Carries the fine-dosing screw in front of a burette's thumb button, and folds down to bare the button. Lengths run forward from the pivot pin's axis, heights from the same axis.

- Pin: 3 mm across, 32 long, with a short knurl, 3.2 across, that grips one wall of the housing and must pass through an arm to get there. Housing between the arms: 25 wide.
- Button face: 23.5 ahead. The screw, M5 × 0.8 and level with the pin, pushes it in with up to 29 N.
- The knob's collar, 7 across, starts 39.6 ahead and must be stopped after 4.1 of travel.
- Ledges at height 6.5, from 6.5 to 11.5 ahead, stop the upward swing.
- Sprung catches, 8 to 12 ahead, reach 13.5 from the middle plane and hold up the arms' undersides at −8. Folded by 46 degrees, they must lie unbent.
- Careless push on the knob, along the screw: 100 N.
- Splashes of dilute acid and alkali. 5,000 a year.

A U of moulded PP does this: two arms and a crossbar. The arms are 3.3 mm thick and run on the pin in 3.3 mm holes. A 100 N push bears there with 100/(2 × 3.3 × 3) = 5 MPa.

The crossbar's front face is 35.5 mm ahead, exactly where the collar has to stop. It is 10.5 mm deep, so the M5 thread has twice its diameter of engagement and the screw doesn't wobble. To keep the walls even it is cored from below to 2 mm, round a boss of 8.5 mm for the thread.

The arms' lower edges rest on the catches and their tops meet the ledges, which sets the screw level. Each arm has a recess 1.1 mm deep on its inside, with a ramp at the foot. Folded down, the catches spring into it and take no set. Thread and pivot holes are finished in one jig, so that they line up.

The part in build123d (millimetres):

```python
"""Yoke. Carries the micro screw in its crossbar, and folds down to bare the button.

Forward is -X and up is +Z. The origin lies 6 behind the pivot pin's axis and level with it.
"""

import math
from build123d import *

DRAFT = 0.6
SLOPE = math.tan(math.radians(DRAFT))
PLAY = 0.2
BLOCK_W = 25
BLOCK_H = 16
CATCH_LEAD = 35
PIN_X = -6
YOKE_FRONT, YOKE_BACK, YOKE_W, YOKE_TOP, YOKE_BAR, YOKE_WALL = -41.5, 1, 32, 6.5, 10.5, 2
NUT_BOSS_D = 8.5
PIVOT_HOLE = 3.3
RELIEF_X, RELIEF_Z, RELIEF_DEPTH = (-23, -15), -6.5, 1.1  # a recess in each arm lets the catch spring back when the yoke is folded
SCREW_D = 5
BOTTOM = -BLOCK_H / 2


def outline(points):
    """A closed sketch through (x, y) corners; a third number rounds that corner."""
    with BuildSketch() as sketch:
        Polygon(*[p[:2] for p in points], align=None)
        for x, y, radius in (p for p in points if len(p) == 3):
            fillet(sketch.vertices().sort_by_distance((x, y, 0))[0], radius)
    return sketch.sketch


def span(x0, x1, y0, y1, radius=0):
    """A rectangle between its limits."""
    corner = (radius,) if radius else ()
    return outline([(x0, y0, *corner), (x1, y0, *corner), (x1, y1, *corner), (x0, y1, *corner)])


nut = SCREW_D
pivot = PIVOT_HOLE

outer, inner, bar = YOKE_W / 2, BLOCK_W / 2 + PLAY, YOKE_FRONT + YOKE_BAR
with BuildPart() as yoke:
    with BuildSketch(Plane.XY.offset(BOTTOM)):
        add(outline([(YOKE_FRONT, -outer, 2), (YOKE_BACK, -outer, 1), (YOKE_BACK, -inner, 0.5), (bar, -inner, 1),
                     (bar, inner, 1), (YOKE_BACK, inner, 0.5), (YOKE_BACK, outer, 1), (YOKE_FRONT, outer, 2)]))
    extrude(amount=YOKE_TOP - BOTTOM, taper=DRAFT)
    # the catches' recesses, open to the top, with a ramp at the foot
    with BuildSketch(Plane.YZ.offset(RELIEF_X[0])):
        floor, ramp_top = inner + RELIEF_DEPTH, RELIEF_Z + RELIEF_DEPTH / math.tan(math.radians(CATCH_LEAD))
        add(outline([(inner, RELIEF_Z), (floor, ramp_top), (floor + (YOKE_TOP - ramp_top) * SLOPE, YOKE_TOP), (inner, YOKE_TOP)]))
        mirror(about=Plane.YZ)
    extrude(amount=RELIEF_X[1] - RELIEF_X[0], mode=Mode.SUBTRACT)
    # the crossbar is cored out from below, round the boss of the thread
    with BuildSketch(Plane.XY.offset(BOTTOM)):
        add(span(YOKE_FRONT + YOKE_WALL, bar - YOKE_WALL, -inner - 0.5, inner + 0.5, 1))
    extrude(amount=YOKE_TOP - YOKE_WALL - BOTTOM, taper=DRAFT, mode=Mode.SUBTRACT)
    with BuildSketch(Plane.YZ.offset(YOKE_FRONT + 1)):
        half = NUT_BOSS_D / 2
        add(outline([(-half, -half, half - 0.3), (half, -half, half - 0.3), (half + 0.2, YOKE_TOP - 1), (-half - 0.2, YOKE_TOP - 1)]))
    extrude(amount=YOKE_BAR - 2)
    with BuildSketch(Plane.YZ.offset(YOKE_FRONT)):
        Circle(nut / 2)
    extrude(amount=YOKE_BAR, mode=Mode.SUBTRACT)
    if pivot:
        with Locations((PIN_X, 0, 0)):
            Cylinder(pivot / 2, YOKE_W + 2, rotation=(90, 0, 0), mode=Mode.SUBTRACT)

result = yoke.part
```
